This piece closes a toy robot's front axle bearings from above, presses its speaker down and carries its main board. 100,000 a year; it must survive 850 mm drops.

Datum: axle centre line at the robot's middle; x sideways, y rearwards, z up, in mm.

- Two 3 mm axles lie in slots open upwards. Bearing blocks end at z 1.6.
- Axle collars, 4.4 across, at x ±12.1 to 13; idle knurls at ±18 to 24.
- Chassis bosses at (±24.6, −5.4), tops at z 1.6, for 2.2 × 9.5 screws.
- Side walls at x ±28.1, with 5.4 wide notches over the axles. Body struts end there at z 3.75, x ±28.25 to 29.75.
- Cell bay wall at y 2.5.
- Speaker top at (0, −10), z −7.4, under an 8/11 foam washer working at 1.4 thick.
- Board underside z 20; holes (±21, −1.8) for 2.2 × 6.5 screws; front edge y −19.8.

One moulding can do all three jobs, since the speaker lies lower than the axle bearings and the board higher. The base is a 2 mm plate on the bearing blocks, 0.1 mm above the axles. Its ends run out through the wall notches to x ±29.75, under the body's struts. A heavy load on the body then presses on the plate right over the axles.

Windows clear the collars, and 0.4 mm deep reliefs clear the idle knurls, which would otherwise rub.

The plate's ends are 5 mm wide. Carried straight across between them, its rear edge would lie at y 2.5, right on the cell bay's wall, with no clearance. Between x ±21 the edge is therefore set back 0.2 mm, to y 2.3, and the collar windows open through it, as only 0.5 mm would be left behind them.

A hollow foot, 10.8 mm across, reaches down to z −6 and squeezes the washer to 1.4 mm. Two 4.4 mm posts rise 16.4 mm to the board's screw holes, and a thinner one props its front edge. The two screw posts are cored from below as well, to avoid thick sections.

ABS takes thread-forming screws and the drop. Foot and posts are drafted for a vertical draw, so the injection mould needs no slides.

The part in build123d (millimetres):

```python
"""Axle retainer.

Drawn about the point on the floor midway between the robot's axles; the datum given above lies at (0, -28.2, 20) here.
"""

import math
from functools import cache
from build123d import *

DRAFT = 0.6
PILOT = 1.75
PILOT_DEPTH = 7
CLEAR = 2.5
BOSS = 4.4
LUG_T = 2  # loaded lugs and plates; under it a screw still has two diameters of thread
FOAM_GAP = 1.4
SMALL_WASHER = (8, 11)
AXLE_Y, AXLE_Z = 28.2, 20
RUN_SLOT = 3.2
COLLAR_X = 12.1
COLLAR_W = 0.9
KNURLS = ((18, 24), (33.2, 37.5))  # the inner one is idle on these axles, the outer one holds the wheel
SPEAKER_H = 4
SPEAKER_Y = -38.2
SPEAKER_Z = 8.6
RETAINER_Z, RETAINER_SCREW = AXLE_Z + RUN_SLOT / 2, (24.6, -33.6)
RETAINER_END_W = 5  # the retainer's ends reach through the chassis's walls, under the body's struts
MAIN_AT = (0, -30, 40)
MAIN_HOLES = ((-21, 0), (21, 0))
STRUT_X = (28.25, 29.75)  # a strut over each axle bears the wheel's load
Z = Vector(0, 0, 1)


def tan(degrees):
    return math.tan(math.radians(degrees))


def block(xs, ys, zs):
    """A box between three pairs of limits."""
    (x0, x1), (y0, y1), (z0, z1) = sorted(xs), sorted(ys), sorted(zs)
    return Solid.make_box(x1 - x0, y1 - y0, z1 - z0, Plane((x0, y0, z0)))


def rod(at, way, d, length):
    return Solid.make_cylinder(d / 2, length, Plane(at, z_dir=way))


def post(at, way, d, length, draft=DRAFT):
    """A drafted boss, or the pin that cores a hole: d across at its tip `at`, growing along `way`."""
    return Solid.make_cone(d / 2, d / 2 + length * tan(draft), length, Plane(at, z_dir=way))


def pad(plane, size, radius, at=(0, 0)):
    """A rectangle with round corners on a plane."""
    with BuildSketch(plane) as sketch:
        with Locations(at):
            RectangleRounded(*size, radius)
    return sketch.sketch.face()


def both(*shapes):
    """Shapes of the left side and their mirror images."""
    return [s for shape in shapes for s in (shape, shape.mirror(Plane.YZ))]


def pilot(mouth, way, depth=PILOT_DEPTH):
    """The hole for a thread-forming screw, with its lead-in."""
    return post(Vector(mouth) + way * depth, -way, PILOT - depth * tan(0.5), depth, 0.5).fuse(Solid.make_cone(PILOT / 2 + 0.25, PILOT / 2, 0.3, Plane(mouth, z_dir=way)))


@cache
def make_axle_retainer():
    """Closes the front bearings, holds the speaker down and carries the main board."""
    top, board_z, foot = RETAINER_Z + LUG_T, MAIN_AT[2], SPEAKER_Z + SPEAKER_H + FOAM_GAP
    posts = [Vector(x, MAIN_AT[1] + y, board_z) for x, y in MAIN_HOLES]
    with BuildPart() as retainer:
        extrude(pad(Plane.XY.offset(RETAINER_Z), (55.6, 11.4), 1.5, (0, -AXLE_Y - 3.2)), LUG_T, Z)
        extrude(pad(Plane.XY.offset(RETAINER_Z), (2 * STRUT_X[1], RETAINER_END_W), 0.3, (0, -AXLE_Y)), LUG_T, Z)
        extrude(pad(Plane.XY.offset(RETAINER_Z), (12, 18), 5.5, (0, SPEAKER_Y + 1)), LUG_T, Z)
        add([post((0, SPEAKER_Y, foot), Z, SMALL_WASHER[1] - 0.2, RETAINER_Z - foot), *(post(p, -Z, BOSS, board_z - top) for p in posts)])
        add(post((0, SPEAKER_Y - 6.2, board_z), -Z, 2.4, board_z - top))  # props the board's front edge
        add([post((0, SPEAKER_Y, foot), Z, SMALL_WASHER[0], 10), *(pilot(p, -Z) for p in posts), *(post(p - Z * 8.5, -Z, 2.2, 11) for p in posts)], mode=Mode.SUBTRACT)
        add(both(rod((*RETAINER_SCREW, RETAINER_Z), Z, CLEAR, LUG_T)), mode=Mode.SUBTRACT)
        add(block((-21, 21), (-AXLE_Y + 2.3, -AXLE_Y + 3), (RETAINER_Z, top)), mode=Mode.SUBTRACT)  # clear of the cell bay's wall
        add(both(block((COLLAR_X - 0.25, COLLAR_X + COLLAR_W + 0.25), (-AXLE_Y - 1.8, -AXLE_Y + 3), (RETAINER_Z, top))), mode=Mode.SUBTRACT)  # the axles' collars; open through the rear edge
        add(both(block((KNURLS[0][0] - 0.7, KNURLS[0][1] + 0.7), (-AXLE_Y - 1.4, -AXLE_Y + 1.4), (RETAINER_Z, RETAINER_Z + 0.4))), mode=Mode.SUBTRACT)  # clear of their idle knurls
    return retainer.part


result = make_axle_retainer()
```
